The fixed lower blade of our hand shear needs packing behind it, so that the fitter can set a blade gap of 0.08 mm, down to nothing at the far end, and make up for regrinding.

The blade stands in a step milled in the table. Measured from the step's floor, the step is 49.2 mm high and the blade's back 48.2 mm. The space between them is nominally 1.0 mm. Seven M10 screws cross it, 200 mm apart and 19.2 mm above the floor; please pack at each one. The first screw is 52 mm from the step's closed end.

With the screws slack, a pack must come out upward while the blade stays in place. The hold-down's pressure bar stands over the packs and lifts only 8.5 mm off the table; it comes off with three screws. Nothing may stand above the blade, where sheet slides across. The workshop is unheated and dusty. We need 2,100 packs a year.

The pack has to leave without its screw being removed, so each leaf is a fork. Its 12 mm slot is open at the bottom and drops over the M10 screw with 1 mm to spare on each side. The slot's round end stops 25.2 mm up, just over the screw.

A 5 mm hole near the top edge takes a wire hook. The pack needs some 48 mm of free height to leave, so the pressure bar is taken off first. Once the screws are slack, the hook draws the pack up and out.

The leaf is 90 mm wide, which supports the blade on both sides of the screw and still fits the 52 mm beside the first one. At 48 mm high it ends 1.2 mm below the table top, so no sheet catches on it.

I draw the pack as one 1 mm thickness; in use it is made up of graded leaves. They are laser cut from stainless 304, because rust between leaves would alter the gap. Tumbling takes off the burrs, which would do the same.

The part in CadQuery (millimetres):

```python
"""Blade shim. Lies flat: y is the height over the step's floor, and x = 0 is the screw's middle.

LOWER_HOLES are measured from the table's near end and its top.
"""

import cadquery as cq

BLADE_PITCH = 200
LOWER_W = 49.2
LOWER_HOLES = [(262 + BLADE_PITCH * i, -30) for i in range(7)]
SHIM_L, SHIM_W, SHIM_T, SHIM_SLOT = 90, 48, 1, 12  # a pack at each screw of the lower blade sets the gap
SHIM_HOOK = (0, SHIM_W - 5, 5)  # a hook draws the pack out once the screws are slack

top = LOWER_W + LOWER_HOLES[0][1] + SHIM_SLOT / 2
shim = (
    cq.Workplane("XY")
    .moveTo(SHIM_SLOT / 2, 0)
    .lineTo(SHIM_L / 2, 0)
    .lineTo(SHIM_L / 2, SHIM_W)
    .lineTo(-SHIM_L / 2, SHIM_W)
    .lineTo(-SHIM_L / 2, 0)
    .lineTo(-SHIM_SLOT / 2, 0)
    .lineTo(-SHIM_SLOT / 2, top - SHIM_SLOT / 2)
    .threePointArc((0, top), (SHIM_SLOT / 2, top - SHIM_SLOT / 2))
    .close()
    .extrude(SHIM_T)
    .faces(">Z")
    .workplane(origin=(0, 0, 0))
    .pushPoints([SHIM_HOOK[:2]])
    .hole(SHIM_HOOK[2])
)

result = shim
```
